Trainees swap exercise plates on a small pallet many times a day, and four of these locate each plate; with 200 platforms a year that makes 800. The datum is the pallet's top face. Below it is an M5 thread right through 12 mm of aluminium; above it comes a plate 10 mm thick with a 7.5 mm hole, which must rest on the part itself, 3 mm clear of the pallet. The plate is dropped on by hand, often a little off centre. In the worst case one part takes a 100 N sideways push at the middle of the plate's thickness, 8 mm above the datum. It must be possible to tighten it with a spanner.

Daily rubbing by plates rules out a plated surface, so I turn the pin from stainless 303, which cuts freely.

A collar, 10 mm across and 3 mm high, carries the plate, since the 7.5 mm hole cannot pass it. Two flats 8 mm apart on the collar take the spanner. The pin above is 7 mm, which gives 0.25 mm of play all round. It stays straight to 17 mm, 4 mm past the plate, then tapers to 4 mm at the tip, so a plate 1.75 mm off centre still finds its way on.

The thread is 9 mm long overall, with a 3.8 mm relief under the collar so that this seats flat. A 100 N push at 8 mm levers on a flat 4 mm from the axis and pulls the neck with 200 N, or 18 MPa.

CAD program (build123d, mm):

```python
"""Locating pin."""

from functools import cache
from build123d import *

CUT = Mode.SUBTRACT
PIN_D = 7
PIN_COLLAR, PIN_FLATS = (10, 3), 8  # diameter and height


def outline(points):
    """A face through corners (x, y) or (x, y, radius)."""
    face = Face(Wire.make_polygon([p[:2] for p in points]))
    for x, y, radius in (p for p in points if len(p) > 2 and p[2]):
        face = face.fillet_2d(radius, [face.vertices().sort_by_distance((x, y, 0))[0]])
    return face if face.normal_at().Z > 0 else -face


def oblong(x0, x1, y0, y1, r=0):
    return outline([(x0, y0, r), (x1, y0, r), (x1, y1, r), (x0, y1, r)])


def pad(faces, z0, z1, mode=Mode.ADD, on=Plane.XY):
    """Extrudes sketch faces on a plane, from z0 to z1 along its normal."""
    extrude([on.offset(z0).from_local_coords(f) for f in (faces if isinstance(faces, list) else [faces])], z1 - z0, dir=on.z_dir, mode=mode)


def turned(profile, mode=Mode.ADD, on=Plane.XY):
    """Revolves a profile of (diameter, z) or (diameter, z, corner radius) about the plane's normal."""
    face = Plane.XZ.from_local_coords(outline([(p[0] / 2, *p[1:]) for p in profile]))
    revolve(on.from_local_coords(face), Axis(on.origin, on.z_dir), mode=mode)


@cache
def make_locating_pin():
    collar, height = PIN_COLLAR
    with BuildPart() as part:
        turned([(0, -9), (4, -9), (5, -8.5), (5, -1.8), (3.8, -1.8), (3.8, 0), (collar, 0), (collar, height), (PIN_D, height), (PIN_D, 17), (4, 21), (0, 21)])
        pad([oblong(-collar, collar, s * PIN_FLATS / 2, s * collar) for s in (-1, 1)], 0, height, CUT)
    return part.part


result = make_locating_pin()
```
